Frame of a glazed door for a bench instrument, 60 a year. Places are x/z in mm from the bay's middle and the bench; depth counts forward from the door's inner face.

The cabinet's front spans -278/76 to 302/561. A metal hinge bar fills x -278 to -258, z 92 to 533, depth 0 to 40; its 4.2 tapping screws reach 13 past it at z 102, 118, 313, 508, 524, depth 20. Hinge arms sweep x -275 to -200 at z 86 to 90 and 536 to 540.

Pane: 464×384×3, centred on -1/320, flush in front. Magnet collars, 38 wide, enter 10 deep at 273/115 and 273/530, and meet steel discs 36×3. Switch magnets 10×5: 275/230, 275/410. Handle, M5, in front: 275/256, 275/384. A 10 wide seal runs inside x -256 to 251, z 107 to 533; 2.2 tapping screws hold it at -244.8/270 and -244.8/370.

A mould of this size can't pay at 60 a year, so the frame is routed from 40 mm ABS plate on both faces.

The pane lies in a rebate in front, 3 mm deep and 10 mm wide. With 1 mm of play at its edges it laps the frame by 9 mm for the bond. That makes the opening 446 x 366 mm. The inner face is sunk 24 mm round the window, which still leaves 13 mm behind the pane.

The collars' pockets are 43 mm wide, so a door that hangs a little low still closes. They are 13 mm deep: ten for the collar, three for the disc.

The handle's screws sit in 30 mm counterbores from inside, so no head shows in front and 10 mm of plate is clamped. At the hinged side the frame is cut back to x -188 above and below the bar, where the arms swing; a tapering brow runs on over the upper one. Pilots 15 mm deep in the edge beside the bar take its screws, drilled in a jig.

The model, in FreeCAD:

```python
"""Door frame. X runs to the right from the bay's middle, Y up from the bench (the brief's z), and Z forward from the inner face (its depth)."""

import math

import FreeCAD as App
import Part
from FreeCAD import Vector

LEFT = -278
RIGHT = 302
CLEAR_M5 = 5.5
ST22_PILOT = (1.7, 6.5)
BAY_Z = 320
SURROUND_PILOT = 3.3
DOOR_GAP, DOOR_T, DOOR_Z, DOOR_R = 4, 40, (80, 555), 16
DOOR_NOTCH = 90  # length of the cut-outs in which the hinge arms lie
BROW_X, BROW_Z = -226, (545, 548)  # the tip of the top edge, which runs on over the upper arm
WINDOW_X, WINDOW_Z, WINDOW_STEP, WINDOW_DEPTH = (-236, 234), (125, 515), 12, 24
PANE_T, PANE_LAP = 3, 10
DOOR_SEAL_X = (-256, 251)
SEAL_SCREWS = [(DOOR_SEAL_X[0] + 11.2, BAY_Z + side * 50) for side in (-1, 1)]  # their heads hold the seal's foot on the hinged side, where the rim wipes it
STILE_W = 20
STILE_SCREWS = (102, 118, 313, 508, 524)
STILE_PILOT_L = 15
ARM_T = 4
ARM_Z = (86, 536)
HINGE_COLLAR = 1
HINGE_PLAY = 0.6
DOOR_SEATS = (ARM_Z[0] + ARM_T + 2 * HINGE_COLLAR, ARM_Z[1] - 2 * HINGE_COLLAR - HINGE_PLAY)
MAGNETS = [(273, 530), (273, 115)]
COLLAR_H = 14
STRIKE_T = 3
STRIKE_SEAT = 43
REEDS = [(275, 410), (275, 230)]
DOOR_MAGNET_H = 5
DOOR_MAGNET_SEAT = 10.1
HANDLE_X = 275
HANDLE_Z = 320
HANDLE_PITCH = 128
HANDLE_BORE = 10
HANDLE_SEAT = 30
RIGHTWARD = Vector(1, 0, 0)


def rounded(corners):
    """A face through corners given as (x, z, radius), counterclockwise."""
    points = [Vector(x, z, 0) for x, z, radius in corners]
    arcs, ends = [], []
    for i, (x, z, radius) in enumerate(corners):
        point = points[i]
        if not radius:
            arcs.append(None)
            ends.append((point, point))
            continue
        back = (points[i - 1] - point).normalize()
        ahead = (points(i + 1) if callable(points) else points[(i + 1) % len(points)]) - point
        ahead.normalize()
        half = back.getAngle(ahead) / 2
        reach = radius / math.tan(half)
        start, end = point + back * reach, point + ahead * reach
        middle = point + (back + ahead).normalize() * (radius / math.sin(half) - radius)
        arcs.append(Part.Arc(start, middle, end).toShape())
        ends.append((start, end))
    edges = []
    for i, arc in enumerate(arcs):
        if arc:
            edges.append(arc)
        edges.append(Part.LineSegment(ends[i][1], ends[(i + 1) % len(ends)][0]).toShape())
    return Part.Face(Part.Wire(edges))


def between(xs, zs, radius):
    """A rectangle from one x to another and from one height to another."""
    return rounded([(xs[0], zs[0], radius), (xs[1], zs[0], radius), (xs[1], zs[1], radius), (xs[0], zs[1], radius)])


def pane_outline():
    inset = WINDOW_STEP - PANE_LAP
    return between((WINDOW_X[0] + inset, WINDOW_X[1] - inset), (WINDOW_Z[0] + inset, WINDOW_Z[1] - inset), 10)


def holes(places, radius, depth):
    """Holes that go forward from the inner face."""
    return [Part.makeCylinder(radius, depth, Vector(x, z, 0)) for x, z in places]


STILE_PILOTS = [Vector(LEFT + STILE_W, z, DOOR_T / 2) for z in STILE_SCREWS]
HANDLE_FEET = [(HANDLE_X, HANDLE_Z + side * HANDLE_PITCH / 2) for side in (-1, 1)]
STRIKE_Z = COLLAR_H - DOOR_GAP

outline = rounded([
    (LEFT + DOOR_NOTCH, DOOR_Z[0], 5.5),
    (RIGHT, DOOR_Z[0], DOOR_R),
    (RIGHT, DOOR_Z[1], DOOR_R),
    (LEFT + DOOR_NOTCH, DOOR_Z[1], 5.5),
    (BROW_X, BROW_Z[1], 1.2),
    (BROW_X, BROW_Z[0], 1.2),
    (LEFT + DOOR_NOTCH, BROW_Z[0], 5.5),
    (LEFT + DOOR_NOTCH, DOOR_SEATS[1], 5.5),
    (LEFT + STILE_W, DOOR_SEATS[1], 0),
    (LEFT + STILE_W, DOOR_SEATS[0], 0),
    (LEFT + DOOR_NOTCH, DOOR_SEATS[0], 5.5),
])
door = outline.extrude(Vector(0, 0, DOOR_T))

opening = between((WINDOW_X[0] + WINDOW_STEP, WINDOW_X[1] - WINDOW_STEP), (WINDOW_Z[0] + WINDOW_STEP, WINDOW_Z[1] - WINDOW_STEP), 6)
door = door.cut(opening.extrude(Vector(0, 0, DOOR_T)))
door = door.cut(between(WINDOW_X, WINDOW_Z, 6).extrude(Vector(0, 0, WINDOW_DEPTH)))
door = door.cut(pane_outline().translated(Vector(0, 0, DOOR_T - PANE_T)).extrude(Vector(0, 0, PANE_T)))

cuts = holes(MAGNETS, STRIKE_SEAT / 2, STRIKE_Z + STRIKE_T)
cuts += holes(REEDS, DOOR_MAGNET_SEAT / 2, DOOR_MAGNET_H)
cuts += holes(SEAL_SCREWS, ST22_PILOT[0] / 2, ST22_PILOT[1])
cuts += holes(HANDLE_FEET, HANDLE_BORE / 2, HANDLE_SEAT)
cuts += holes(HANDLE_FEET, CLEAR_M5 / 2, DOOR_T)
cuts += [Part.makeCylinder(SURROUND_PILOT / 2, STILE_PILOT_L, at, RIGHTWARD) for at in STILE_PILOTS]
for hole in cuts:
    door = door.cut(hole)

result = door.removeSplitter()
Part.show(result)
```
